A crank high in a robot's shin pitches and rolls the foot through a push rod at the heel. I need the rod between its two ball ends.

The ball centres are 274.5 mm apart. Each ball end has a female M8 thread 16 mm deep, whose mouth is 36 mm from the ball's centre, and is secured by an M8 lock nut 4 mm thick. The foot's neutral angle is set here, so the length must be adjustable by a few millimetres.

The drive peaks at 89 N m. With the crank at its steepest the lever is about 32 mm, so the rod sees 2.8 kN, in push as well as pull. It runs in the open behind the shin, where visitors see it and hands touch it. 40 a year.

Push decides this rod, because a long thin bar buckles before it yields. An 8 mm bar has a second moment of 201 mm⁴. In steel, pinned at the ball centres, it buckles at π² × 193,000 × 201 / 274.5² = 5.1 kN, about 1.8 times the load. The same bar in aluminium would give way at 1.8 kN, below the 2.8 kN it must carry.

I take stainless 304, which needs no coating where hands touch it. At 8 mm the bar already has the outside diameter of an M8 thread, so the threads are cut straight on it.

The length is 227 mm. That puts about 12 mm of rod into each ball end and leaves 4 mm of free thread for adjustment. Both ends have a 0.5 mm chamfer to start the thread.

CAD program (build123d, mm):

```python
"""Long ankle rod."""

import math
from dataclasses import dataclass, replace
from build123d import *

Y = Vector(0, 1, 0)
Z = Vector(0, 0, 1)
SHIN = 420
CAP, BUTTON = "ISO4762", "ISO7380"  # class 10.9, all set with threadlocker


@dataclass(frozen=True)
class Circlip:
    groove: float
    width: float  # of the groove
    collar: float  # from the groove to the shaft's end, with its chamfer
    thick: float
    back: float
    lug: tuple  # height, width, hole, the gap between the two


CIRCLIP = {8: Circlip(7.6, 0.9, 1.1, 0.8, 1.5, (3.2, 2.4, 1.2, 1.8)), 12: Circlip(11.5, 1.1, 1.4, 1, 1.8, (3.3, 3.4, 1.7, 3.3))}  # DIN 471


def facing(at, way, top=None):
    """A place whose Z axis points that way, with its Y axis toward top."""
    return Location(Plane(Vector(at), x_dir=top.cross(way) if top else None, z_dir=way))


def flip(place):
    """The same place on the other side of x = 0."""
    p = Plane(place)
    return Location(Plane((-p.origin.X, p.origin.Y, p.origin.Z), (p.x_dir.X, -p.x_dir.Y, -p.x_dir.Z), (-p.z_dir.X, p.z_dir.Y, p.z_dir.Z)))


class Pattern:
    def moved(self, place):
        return replace(self, places=tuple(place * p for p in self.places))

    @property
    def opposite(self):
        return replace(self, places=tuple(map(flip, self.places)))


@dataclass(frozen=True)
class Screws(Pattern):
    """Each place lies on the tapped face and points to the head, which bears a grip away."""
    d: float
    length: float
    grip: float
    places: tuple
    standard: str = CAP


@dataclass(frozen=True)
class Dowels(Pattern):
    """Each place lies on the joint's face and points to the piece that comes off."""
    d: float
    length: float
    proud: float
    places: tuple
    slot: float = 0


def screws(d, length, grip, way, *points, standard=CAP):
    return Screws(d, length, grip, tuple(facing(p, way) for p in points), standard)


def pair(x, y, z):
    return (x, y, z), (-x, y, z)


def bolt_circle(count, d, z, start=0.5):
    """Even spaces, with a gap toward +y."""
    return [(d / 2 * math.sin(a), d / 2 * math.cos(a), z) for a in (math.tau * (k + start) / count for k in range(count))]


def dowel_pair(d, length, way, bolts, z, spaces=1):
    """Two dowels on a bolt circle, so many of its spaces to each side of +y."""
    return Dowels(d, length, 4 if d > 3 else 3, tuple(facing(p, way) for p in pair(*bolt_circle(*bolts[:2], z, spaces)[0])))


FLANGE = 2
SPIGOT, WEB = 2, 2  # of output flange and retainer, on the bearing; the housing's shoulder between bearing and ring gear
ROTOR_BEARING_W = 5
BEARING_GAP = 2
WAVE_HIGH = 0.9
BEARING_PLATE_T = 2.5
BOARD_T = 1.6
MAGNET_GAP = 2
PHASE_PITCH = 4
SENSE_PITCH = 2
STATOR_KEY = (3, 6, 1.2)  # a dowel in the housing's wall clocks the stator to the board: diameter, length, how far it stands into the bore
RIM_GAP = 1.5  # the cover's rim ends this far beside the board's power copper
GEAR_PLAY = 0.3


@dataclass(frozen=True)
class Drive:
    name: str
    outside: float
    length: float  # with the cover
    cover: float
    lip: float
    roller: tuple  # crossed roller bearing: bore, outside, width, rollers' circle
    stages: tuple  # of each planetary stage: the sun's pitch circle, the ring's, face width, planets
    gear: tuple  # both stages' ring: outside, width with the housing's shoulder before it; outside and length of its nose, which holds the first stage inside the motor's end turns
    stator: tuple  # outside, bore, stack, length over the windings, bare rim
    rotor_bore: float
    ball: tuple  # rotor bearings: number, bore, outside, inner ring's outside
    pilot: float
    output_bolts: tuple  # count, circle, thread, length, grip
    front_bolts: tuple
    rear_bolts: tuple
    retainer_bolts: tuple  # thread, length, grip
    dowels: tuple  # diameter and length: in the output, in the housing
    bridge: tuple  # the board's row of transistors: y, pitch, width of their gap pad
    sense: tuple  # where the thermistor's pins stand
    motor: tuple  # rated and peak N m, top rpm at 48 V, pole pairs
    most: float  # N m that the reducer bears; the driver limits the current to it
    amps: tuple  # from the supply at rated power and at most; in a phase at most
    grams: tuple  # stator, rotor, crossed roller bearing, whole reducer, its sun gear
    key: float = 0  # length of the two dowels that key the ring gear; the shrink fit alone holds the small one
    slot: float = 0  # for the output's second dowel

    ratio = property(lambda s: math.prod(1 + annulus / sun for sun, annulus, *_ in s.stages))
    annulus = property(lambda s: s.stages[1][1])
    face_z = property(lambda s: -s.lip - SPIGOT)
    roller_z = property(lambda s: -s.lip - s.roller[2])
    web_z = property(lambda s: s.roller_z - WEB)
    gear_z = property(lambda s: s.roller_z - s.gear[1])
    nose_z = property(lambda s: s.gear_z - s.gear[3])
    stage_z = property(lambda s: (s.web_z - s.stages[1][2], s.nose_z + s.stages[0][2] + GEAR_PLAY))  # the carrier between the stages
    key_z = property(lambda s: (s.web_z + s.gear_z) / 2)
    key_r = property(lambda s: s.outside / 2 - 0.2 - s.key)
    keys = property(lambda s: [facing((0, way * s.key_r, s.key_z), Y * way) for way in (1, -1) if s.key])
    clip = property(lambda s: CIRCLIP[s.ball[1]])
    clip_z = property(lambda s: (s.nose_z - s.clip.collar - s.clip.width, s.nose_z - s.clip.collar))
    hub_z = property(lambda s: s.clip_z[0] - 2 * ROTOR_BEARING_W - BEARING_GAP)
    spacer_z = property(lambda s: s.hub_z + ROTOR_BEARING_W)
    wave_z = property(lambda s: s.spacer_z + BEARING_GAP - WAVE_HIGH)
    winding = property(lambda s: (s.stator[3] - s.stator[2]) / 2)
    stack_z = property(lambda s: s.gear_z - BEARING_PLATE_T - 1 - s.winding)
    rotor_top = property(lambda s: min(s.stack_z + 2, s.nose_z - BEARING_PLATE_T - 1))
    rotor_z = property(lambda s: s.rotor_top - s.stator[2] - 4)
    stator_key = property(lambda s: facing((0, STATOR_KEY[2] - s.stator[0] / 2, s.stack_z - s.stator[2] + 2.5), -Y))
    board_z = property(lambda s: s.stack_z - s.stator[2] - s.winding - 2.5)
    magnet_z = property(lambda s: s.board_z + MAGNET_GAP)
    cover_z = property(lambda s: s.cover - s.length)
    plate_d = property(lambda s: s.stator[0] - 2 * s.stator[4] + 1.6)
    flange_r = property(lambda s: math.floor(s.roller[3] - 1) // 2)
    board_d = property(lambda s: s.stator[0] - 2)
    board_hole_x = property(lambda s: s.stator[0] / 2 - 3.6)
    board_room = property(lambda s: s.stator[0] - 11.5)
    phase_y = property(lambda s: 0.5 - (s.stator[0] + s.stator[1]) // 4)
    phase_pins = property(lambda s: [(PHASE_PITCH * k, s.phase_y) for k in (-1, 0, 1)])
    sense_pins = property(lambda s: [(s.sense[0] + way * SENSE_PITCH / 2, s.sense[1]) for way in (-1, 1)])
    rim_x = property(lambda s: 3 * s.bridge[1] + RIM_GAP)
    socket_pins = property(lambda s: [(x, s.socket_y + 1.5) for x in (-4.2, 4.2, -1, 1)])  # plus, minus, CAN
    socket_y = property(lambda s: s.board_d / 2 - 5)
    board_screws = property(lambda s: screws(2, 5, BOARD_T, Z, *pair(s.board_hole_x, 0, s.board_z - BOARD_T)))
    output = property(lambda s: screws(*s.output_bolts[2:], Z, *bolt_circle(*s.output_bolts[:2], FLANGE)))
    front = property(lambda s: screws(*s.front_bolts[2:], Z, *bolt_circle(*s.front_bolts[:2], 0)))
    rear = property(lambda s: screws(*s.rear_bolts[2:], -Z, *bolt_circle(*s.rear_bolts[:2], -s.length)))
    retainer = property(lambda s: screws(*s.retainer_bolts, Z, *bolt_circle(s.front_bolts[0], (s.roller[1] + s.outside) / 2, s.face_z, 0), standard=BUTTON))
    output_dowels = property(lambda s: replace(dowel_pair(*s.dowels[0], Z, s.output_bolts, FLANGE), slot=s.slot))
    front_dowels = property(lambda s: dowel_pair(*s.dowels[1], Z, s.front_bolts, 0, (s.front_bolts[0] - 1) / 4))
    rear_dowels = property(lambda s: dowel_pair(*s.dowels[1], -Z, s.rear_bolts, -s.length))


MEDIUM = Drive("Medium", outside=82, length=58, cover=2.5, lip=2, roller=(40, 65, 10, 51.5), stages=((6.4, 44, 3.5, 3), (11, 55, 7.5, 4)), gear=(66, 11, 48, 3.5),
               stator=(70, 51, 10, 20, 2), rotor_bore=40, ball=(688, 8, 16, 10.6), pilot=14, output_bolts=(6, 30, 4, 16, 3), front_bolts=(6, 74, 4, 14, 3),
               rear_bolts=(6, 76, 3, 12, 3.5), retainer_bolts=(3, 8, 2.2), dowels=((5, 16), (3, 14)), bridge=(-18.5, 6, 8), sense=(14.5, 27.5),
               motor=(0.75, 2.1, 3700, 14), most=90, amps=(7, 20, 20), grams=(190, 76, 150, 220, 2), key=10)
ANKLE_DRIVE_Y, ANKLE_DRIVE_Z = 8, {1: -146, -1: -239}  # the upper drive looks outward, the lower inward
HEEL_BALL = (30, -56, 6)
ANKLE_CRANK_T = 5
BALL_W = 18
ROD_END_L = 36
ROD_D = 8
CRANK_BALL_X = MEDIUM.length / 2 + FLANGE + ANKLE_CRANK_T + BALL_W / 2
ROD_START = ROD_END_L - 12  # from the ball's centre


def outline(*corners):
    """A polygon through corners (u, v) or (u, v, fillet radius)."""
    points, ends, edges = [Vector(c[:2]) for c in corners], [], []
    for k, (p, corner) in enumerate(zip(points, corners)):
        a, b = (points[k - 1] - p).normalized(), (points[(k + 1) % len(points)] - p).normalized()
        r, half = sum(corner[2:]), math.radians(a.get_angle(b)) / 2
        ends.append((p + a * (r / math.tan(half)), p + b * (r / math.tan(half))))
        if r:
            edges.append(Edge.make_three_point_arc(ends[k][0], p + (a + b).normalized() * (r / math.sin(half) - r), ends[k][1]))
    edges += [Edge.make_line(ends[k - 1][1], ends[k][0]) for k in range(len(ends)) if (ends[k - 1][1] - ends[k][0]).length > 1e-5]
    return Face(Wire(edges))


def turned(*profile, at=Location(), mode=Mode.ADD):
    """Revolves a profile of (radius, z) about the Z axis of a place."""
    revolve(outline(*profile).moved(at * Location(Plane.XZ)), Axis.Z.located(at), mode=mode)


def ring(bore, outside, z0, z1, edge=0):
    """The profile of a ring, with a lead-in on its outer edges."""
    r, e = outside / 2, math.copysign(edge, z1 - z0)
    rim = [(r - edge, z0), (r, z0 + e), (r, z1 - e), (r - edge, z1)] if edge else [(r, z0), (r, z1)]
    return [(bore / 2, z0), *rim, (bore / 2, z1)]


def rod_centres(way):
    return math.hypot(CRANK_BALL_X - HEEL_BALL[0], ANKLE_DRIVE_Y, SHIN + ANKLE_DRIVE_Z[way])


way = 1

with BuildPart() as part:
    turned(*ring(0, ROD_D, -round(rod_centres(way) - 2 * ROD_START), 0, 0.5))

result = part.part
```
